Design the rope reel of a recoil starter. Its underside is the datum; heights run towards the engine.

- Post: 17 mm at height 0, narrowing 0.6° a side. Housing wall: radius 40.4. Free space: 7 mm below, and up to a disc at height 23.
- Rope: 3 mm, 7 mm knot, stroke 650 to 900 mm in four turns, leaving at height 5.3.
- Below: a 5 mm wide spiral spring, outer radius 32.8, with an end hook of 2 mm radius. Its lid is 70.9 mm inside, with two opposite windows 5.5 × 1.8 mm, centred 2.5 mm above the lid's floor. A quarter turn from them, a notch 17 mm wide through the lid's wall and the edge of its floor leaves room for the hook and what it pulls on.
- Above, from height 10.6: a 12 mm wide spiral, outer radius 32.1, hook 2.8 mm.
- A 0.5 mm floor ring under it, 53 mm outside and 22.5 mm inside, with two opposite 30° tongues ending at radius 21.3, 1.5 mm below the ring, in windows 7 mm wide.

Torque is 4.9 N m; the rope snatches at 500 N once. 200,000 yearly.

Four turns side by side would make a wide reel, so the rope lies in two layers of two. A 6.2 mm groove on a 55 mm root gives radii of 29 and 32 mm and a stroke of 767 mm.

I mould it in unfilled PA6, which is tough enough for snap arms. Two slides form the groove and the lid's lugs. Each spring gets a pocket, with a window for its hook and a thick, rounded wall end to pull on. The upper pocket has a double rim with ribs, and a notch that holds a loop of rope while the preload is set.

Inside the groove the reel is cored into cells between 1.7 mm webs. One cell takes the knot behind a 5.5 mm wall. The floor ring lies flush in a rebate over them. Two arms, 1 mm thick and 6.8 mm long to the barb, hook over its tongues by 0.5 mm. They strain 1.5 × 1 × 0.5 / 6.8² = 1.6% as it goes in.

CAD program (CadQuery, mm):

```python
"""Reel."""

import math
import cadquery as cq

FINE_DRAFT = 0.6
PLAY = 0.25
SPRING_PLAY = 0.1
HOOK_PLAY = 0.2
LEAD_IN_R = 1
REEL_POST_D = 17
ROPE_D = 3
KNOT_Z = 6
REEL_D = 79.5
REEL_RIM_T = 1.6
RIM_RIB_T, RIM_RIBS, NOTCH_W, NOTCH_R, STOP_RIB_AT, STOP_RIB_T = 2, 8, 3, 1, 15.3, 1.2
REEL_WALL, FLANGE_D, GROOVE_D, GROOVE_W, GROOVE_FLARE = 2.2, 78, 55, 6.2, 0.4
DRUM_H, WEB_T, WEBS, KNOT_HOLE_D, KNOT_WALL = 11.8, 1.7, 8, 3.5, 5.5
SKIRT_H, LUG_W, LUG_Z, LUG_BARB = 5.3, 5, (1.7, 3.3), 0.4  # the rewind spring's wall, and the lugs for its cover, from the wall's mouth
PLATE_D = 53
PLATE_T = 0.5
TONGUE_AT = 17.5
TONGUE_L = 3.5
TONGUE_ANGLE = 30
TONGUE_R = 1
SNAP_W, SNAP_T, SNAP_BARB, SNAP_LAND = 6.5, 1, 0.5, 0.3  # the reel's arms that hook over them
BARB_SLOT, SHUT_DRAFT = (7.5, 2.4), 3  # the opening under each barb, and its draft, where steel shuts on steel
DRIVE = dict(t=1.6, w=12, eye=2.8, curl=290, hook=2.8, tail=9, angle=261, radii=[15.9 + (31.3 - 15.9) * k / 12 for k in range(13)])
REWIND = dict(t=0.5, w=5, eye=1.7, curl=180, hook=2, tail=10, angle=100,
              radii=[13.8, 13.9, 14.7, 16, 17.5, 19, 20.3, *(21.3 + 0.45 * k for k in range(26))])
COVER_BEND_R = 1.2
REEL_T = GROOVE_W + 2 * REEL_WALL


def polar(radius, angle):
    return cq.Vector(radius * math.cos(math.radians(angle)), radius * math.sin(math.radians(angle)), 0)


def lean(height, draft=FINE_DRAFT):
    return height * math.tan(math.radians(draft))


def stub_at(spring):
    return spring["radii"][-1] + spring["hook"]


def pocket_r(spring):
    return spring["radii"][-1] + spring["t"] / 2 + HOOK_PLAY


def wall_r(spring):
    return pocket_r(spring) + lean(spring["w"]) + REEL_WALL


TONGUE_TIP = cq.Vector(TONGUE_AT, -TONGUE_R, 0) + polar(TONGUE_R + PLATE_T, 90 - TONGUE_ANGLE) + polar(TONGUE_L, -TONGUE_ANGLE)
SNAP_AT, BARB_Z = TONGUE_TIP.x + SPRING_PLAY, REEL_T - PLATE_T + TONGUE_TIP.y + lean(SNAP_BARB + SPRING_PLAY, TONGUE_ANGLE)


def hook_wall(spring, mouth, foot):
    """The wall round a spring, thicker from its mouth to its foot: a window lets the outer hook through, and it pulls on the wall's thickened end."""
    window = spring["hook"] + spring["t"] / 2 + 2 * HOOK_PLAY
    stub, tail = stub_at(spring), 2 * spring["tail"]
    sections = []
    for z, grow in ((mouth, 0), (foot, lean(abs(foot - mouth)))):
        inner, outer, side = wall_r(spring) - REEL_WALL - grow, wall_r(spring) + grow, window - grow
        end_r = stub - inner
        # where the thickened end's round runs into the wall
        run_out = math.degrees(math.acos((stub ** 2 + outer ** 2 - end_r ** 2) / (2 * stub * outer)))
        sections.append(
            cq.Workplane("XY", origin=(0, 0, z))
            .transformed(rotate=(0, 0, spring["angle"]))
            .moveTo(math.sqrt(inner ** 2 - side ** 2), side)
            .threePointArc((-inner, 0), (inner, 0))
            .tangentArcPoint(polar(stub + end_r, 0), relative=False)
            .tangentArcPoint(polar(stub + end_r, -tail), relative=False)
            .tangentArcPoint(polar(outer, -tail - run_out), relative=False)
            .threePointArc((-outer, 0), (math.sqrt(outer ** 2 - side ** 2), side))
            .close()
            .val()
        )
    return cq.Workplane(obj=cq.Solid.makeLoft(sections, True))


def rib(start, width, floor, mouth):
    """A drafted rib along +x, with its nominal width at the mouth."""
    foot = width / 2 + lean(mouth - floor)
    return (
        cq.Workplane("YZ", origin=(start, 0, 0))
        .polyline([(-foot, floor), (foot, floor), (width / 2, mouth), (-width / 2, mouth)])
        .close()
        .extrude(REEL_D / 2)
    )


def turn(body, angle):
    return body.rotate((0, 0, 0), (0, 0, 1), angle)


def barb_slots():
    """The room under the snap arms' barbs, open through the reel's floor."""
    at = SNAP_AT + lean(BARB_Z, SHUT_DRAFT) - BARB_SLOT[1] / 2
    return cq.Workplane("XY").pushPoints([(0, at), (0, -at)]).rect(*BARB_SLOT).extrude(BARB_Z, taper=SHUT_DRAFT)


def snap_arm():
    """It stands on a cell's floor. Its head keys the knot plate by its window, and stays below the drive spring."""
    head, barb = REEL_T - HOOK_PLAY, TONGUE_TIP.x - SNAP_BARB
    root, top = (SNAP_AT + lean(BARB_Z - z, SHUT_DRAFT) for z in (REEL_WALL, head))
    arm = (
        cq.Workplane("YZ")
        .polyline([(root, REEL_WALL), (root + SNAP_T, REEL_WALL), (top + SNAP_T, head), (top + HOOK_PLAY, head),
                   (barb, BARB_Z + SNAP_LAND), (barb, BARB_Z), (SNAP_AT, BARB_Z)])
        .close()
        .extrude(SNAP_W, both=True)
    )
    foot, tip = SNAP_W / 2, SNAP_W / 2 - lean(head - REEL_WALL)
    sides = (
        cq.Workplane("XZ")
        .polyline([(-foot, REEL_WALL), (foot, REEL_WALL), (tip, head), (-tip, head)])
        .close()
        .extrude(REEL_D / 2, both=True)
    )
    return arm.intersect(sides)


bore, root, rim = (REEL_POST_D + PLAY) / 2, GROOVE_D / 2, REEL_D / 2
ceiling, top, skirt = REEL_T - REEL_WALL, REEL_T + DRUM_H, wall_r(REWIND)
near = cq.selectors.NearestToPointSelector

# rope sheave, with the drum standing on it
section = (
    cq.Sketch()
    .polygon([(0, REEL_T), (bore - lean(REEL_T), REEL_T), (bore, 0), (FLANGE_D / 2, 0), (FLANGE_D / 2, REEL_WALL - GROOVE_FLARE),
              (root, REEL_WALL), (root, ceiling), (rim, ceiling + GROOVE_FLARE), (rim - lean(top - ceiling), top), (0, top), (0, REEL_T)])
    .vertices(near((bore, 0, 0)))
    .fillet(LEAD_IN_R)
    .reset()
    .vertices(near((root, REEL_WALL, 0)) + near((root, ceiling, 0)))
    .fillet(ROPE_D / 3)
    .reset()
)
reel = cq.Workplane("XZ").placeSketch(section).revolve(360, (0, 0, 0), (0, 1, 0))

# the drive spring's room and the slots of the double rim
room_r = rim - REEL_RIM_T
room = cq.Workplane(obj=cq.Solid.makeCone(room_r - lean(DRUM_H), room_r, DRUM_H, cq.Vector(0, 0, REEL_T)))
room = room.cut(hook_wall(DRIVE, top, REEL_T))
for k in range(RIM_RIBS):
    room = room.cut(turn(rib(stub_at(DRIVE), RIM_RIB_T, REEL_T, top), k * 360 / RIM_RIBS))
room = room.cut(rib(stub_at(DRIVE), NOTCH_W + 2 * REEL_RIM_T, REEL_T, top))
stop_rib = rib(math.sqrt(stub_at(DRIVE) ** 2 - STOP_RIB_AT ** 2), STOP_RIB_T, REEL_T, top)
room = room.cut(turn(stop_rib, -90).translate((-STOP_RIB_AT, 0, 0)))
reel = reel.cut(room)

# the notch that holds the rope while the preload is set
notch_l, notch_lean = 2 * (rim - pocket_r(DRIVE) - REEL_WALL), lean(top - ceiling)
notch = (
    cq.Workplane("XY", origin=(rim, 0, top))
    .rect(notch_l, NOTCH_W)
    .workplane(offset=ceiling - top)
    .rect(notch_l - 2 * notch_lean, NOTCH_W - 2 * notch_lean)
    .loft(ruled=True)
)
reel = reel.cut(notch)
reel = reel.edges(
    near((rim, -NOTCH_W / 2, REEL_T + DRUM_H / 2)) + near((rim, NOTCH_W / 2, REEL_T + DRUM_H / 2))
).fillet(NOTCH_R)

# the rewind spring's wall, with two ramped lugs for its cover
reel = reel.union(hook_wall(REWIND, -SKIRT_H, 0))
on_bend = cq.Vertex.makeVertex(0, -skirt, -SKIRT_H)
reel = reel.edges().filter(lambda e: e.distance(on_bend) < 0.01).fillet(COVER_BEND_R)
lug = (
    cq.Workplane("XZ", origin=(skirt, 0, -SKIRT_H))
    .polyline([(-LUG_BARB, LUG_Z[0]), (HOOK_PLAY + LUG_BARB, LUG_Z[1] - LUG_BARB), (HOOK_PLAY + LUG_BARB, LUG_Z[1]), (-LUG_BARB, LUG_Z[1])])
    .close()
    .extrude(LUG_W / 2, both=True)
)
reel = reel.union(lug).union(turn(lug, 180))

# a rebate for the knot plate, and under it cored cells between webs; one takes the rope's knot, behind a thicker wall
rebate = (
    cq.Workplane("XY", origin=(0, 0, REEL_T - PLATE_T))
    .circle(PLATE_D / 2 + HOOK_PLAY)
    .circle(bore + REEL_WALL)
    .extrude(PLATE_T)
)
reel = reel.cut(rebate)
mouth = REEL_T - PLATE_T
cell_lean = lean(mouth - REEL_WALL)
cells = (
    cq.Workplane("XZ")
    .polyline([(bore + REEL_WALL + cell_lean, REEL_WALL), (root - REEL_WALL - cell_lean, REEL_WALL),
               (root - REEL_WALL, mouth), (bore + REEL_WALL, mouth)])
    .close()
    .revolve(360, (0, 0, 0), (0, 1, 0))
)
cells = turn(cells, 180 / WEBS)
for k in range(WEBS):
    cells = cells.cut(turn(rib(0, WEB_T, REEL_WALL, mouth), (k + 0.5) * 360 / WEBS))
knot_wall = (
    cq.Workplane("XZ")
    .polyline([(-root, REEL_WALL), (KNOT_WALL - root + cell_lean, REEL_WALL), (KNOT_WALL - root, mouth), (-root, mouth)])
    .close()
    .extrude(root / 2, both=True)
)
reel = reel.cut(cells.cut(knot_wall))
knot_hole = cq.Workplane("YZ", origin=(-root, 0, KNOT_Z)).circle(KNOT_HOLE_D / 2).extrude(1.5 * KNOT_WALL, both=True)
reel = reel.cut(knot_hole)

# two snap arms keep the knot plate in its rebate
reel = reel.cut(barb_slots())
reel = reel.union(snap_arm()).union(turn(snap_arm(), 180))

result = reel
```
